- The rim of a free-running, steered wheel on a 9 kg model vehicle.
- Datum: the tyre's middle plane on the wheel axis; z outward.
- Tyre: 165 x 46 mm, bonded on. Its beads need a 90 mm seat, and the outer bead rests against a 96 mm flange at z = 18.
- Wheel driver: a hexagon 17 mm across flats on an 8 mm axle, ending at z = -2.
- A washer 18 mm across clamps the rim from outside at z = 1, under an M6 nut.
- Inboard: the knuckle, 22 mm across, ends at z = -20.
- Loads: 22 N down, 48 N rearward, and 18 N sideways at the floor. No drive torque.
- Wet indoor floor. 2 a year.

With no drive torque and light loads, this wheel doesn't need metal. Powder-printed nylon forms barrel, dished web, ribs and hexagonal socket in one go, with no mould and no machining.

The barrel is 42 mm wide with a 2.5 mm wall. The hub is 7 mm thick: 4 mm for the socket, which has 0.3 mm of play for a push fit, and 3 mm under the washer. From the hub the web slopes outward to the barrel.

The side load is the one that tries to bend the web: 18 N x 82.5 mm = 1.5 N m. Six ribs, each 2 mm thick, stand behind the web and run from hub to barrel to stiffen it. Rounded corners in the socket avoid sharp notches.

The part in CadQuery (millimetres):

```python
"""Front rim."""

import math

import cadquery as cq

PUSHED = 0.3
RIM_D = 96
RIM_SEAT_D = 90
RIM_BORE = 85
RIM_HALF = 21
RIM_FLANGE = 3
FRONT_WEB = (-6, 1)
HEX_AF = 17
HEX_SOCKET = 4


def outline(points):
    """A closed sketch through the points; a third number rounds that corner."""
    sketch = cq.Sketch().polygon([p[:2] for p in [*points, points[0]]])
    for x, y, radius in (p for p in points if len(p) == 3):
        sketch = sketch.reset().vertices(cq.selectors.NearestToPointSelector((x, y, 0))).fillet(radius)
    return sketch.reset()


def half_section(points):
    """The sketch (radius, z) of a round piece."""
    return cq.Workplane("XZ").placeSketch(outline(points))


def rim_barrel():
    """Outside of a rim, from its inner edge to its flange."""
    seat_r = RIM_SEAT_D / 2
    return [(RIM_BORE / 2, -RIM_HALF), (seat_r - 0.8, -RIM_HALF), (seat_r, 0.8 - RIM_HALF), (seat_r, RIM_HALF - RIM_FLANGE),
            (RIM_D / 2, RIM_HALF - RIM_FLANGE), (RIM_D / 2, RIM_HALF - 0.8), (RIM_D / 2 - 0.8, RIM_HALF), (RIM_BORE / 2, RIM_HALF)]


def hex_socket(z, play=0.16):
    return (
        cq.Workplane("XY", origin=(0, 0, z))
        .polygon(6, (HEX_AF + play) / math.cos(math.pi / 6))
        .extrude(HEX_SOCKET)
        .edges("|Z")
        .fillet(2)
    )


back, face = FRONT_WEB
rim = half_section([*rim_barrel(), (RIM_BORE / 2 - 5, face + 9, 6), (14, face, 10), (4.15, face), (4.15, back), (16, back),
                    (19, face - 2), (RIM_BORE / 2, face + 6)]).revolve(360, (0, 0, 0), (0, 1, 0))
rim = rim.cut(hex_socket(back, PUSHED))

rib = half_section([(15, back), (RIM_BORE / 2 + 1, back - 6), (RIM_BORE / 2 + 1, face + 8), (15, face - 2)]).extrude(1, both=True)
for i in range(6):
    rim = rim.union(rib.rotate((0, 0, 0), (0, 0, 1), i * 60))

result = rim
```
